We need a pivot for a toy robot's ankle, on which the foot rocks ±10° once or twice a second. The shin has a plastic boss on each side, from 21 mm to about 26.5 mm from the leg's centre plane and 18 mm across. The foot's plastic tower stands between them, with bearing lands at 5 to 8 mm on one side of the plane and 12.5 to 15 mm on the other. The tower's boss is 8.4 mm across, and all holes will be sized to suit the pivot.

It goes in from one side after the foot is in place, must then stay put without further parts, and may not stand out of the bosses. A child pushing the foot loads it with up to 80 N across its axis. Dry rooms, no service. 200,000 a year.

Steel is the natural choice: it stays straight over the 42 mm between the bosses and runs well in moulded plastic. Heading it from wire wastes almost nothing and suits 200,000 a year. Nickel plating keeps it clean and smooth.

The shank is 4 mm. Even with all 80 N in the middle between the bosses, 80 × 46 / 4 = 0.92 N·m gives about 146 MPa, well below what cold-drawn steel bears. The same diameter leaves about 2 mm of plastic round it in the 8.4 mm boss.

It is 50 mm long under the head, so it reaches 25 mm to each side and lies 4 mm deep in each shin boss. A 6 mm head, 1.1 mm high, sets the depth and lies sunk in the boss. A short knurl just under the head bites into that boss alone. The rest is plain, so it slides through the foot and the far boss without scraping them. The tip is tapered to find the holes.

The knurl is straight, rolled on the first 3 mm under the head, and 4.15 mm across its crests. In that boss's 3.97 mm hole they bite 0.09 mm deep all round. A shank left plain to the head would have only 0.03 mm of squeeze on its diameter there, which the moulding's tolerance can use up, and such a pin can work its way out.

The part in FreeCAD (millimetres):

```python
"""Ankle pin, along z. The head's underside lies at z = 0, which is 25 mm from the leg's centre plane; the shank runs down to z = -50."""

import math

import FreeCAD as App
import Part
from FreeCAD import Vector


def turned(*profile):
    """A revolve about z, from steps (diameter, height)."""
    points = [Vector(d / 2, 0, h) for d, h in profile]
    points = [Vector(0, 0, points[0].z)] + points + [Vector(0, 0, points[-1].z)]
    outline = Part.makePolygon(points + points[:1])
    solid = Part.Face(outline).revolve(Vector(0, 0, 0), Vector(0, 0, 1), 360)
    return solid.rotated(Vector(0, 0, 0), Vector(0, 0, 1), 37)


def headed_pin(d, length, head, knurl):
    """The shank is drawn narrower over the knurl's length, where the ridges are added."""
    return [(d - 0.6, -length), (d, 0.3 - length), (d, -knurl), (d - 0.6, -knurl), (d - 0.6, 0), (head, 0), (head, 0.7), (head - 0.6, 1.1)]


def ridges(crest, root, length, number):
    """A straight knurl, from the head's underside down."""
    corners = [(d / 2, math.pi * k / number) for k, d in enumerate([crest, root] * number)]
    points = [Vector(r * math.cos(a), r * math.sin(a), -length) for r, a in corners]
    return Part.Face(Part.makePolygon(points + points[:1])).extrude(Vector(0, 0, length))


ANKLE_PIN = (4, 50)
KNURL = (4.15, 3.85, 3, 40)  # across its crests and its roots, length, number of ridges; it bites into one shin boss
ANKLE_PIN_PROFILE = headed_pin(*ANKLE_PIN, ANKLE_PIN[0] + 2, KNURL[2])

pin = turned(*ANKLE_PIN_PROFILE)
pin = pin.fuse(ridges(*KNURL)).removeSplitter()

result = pin
Part.show(result)
```
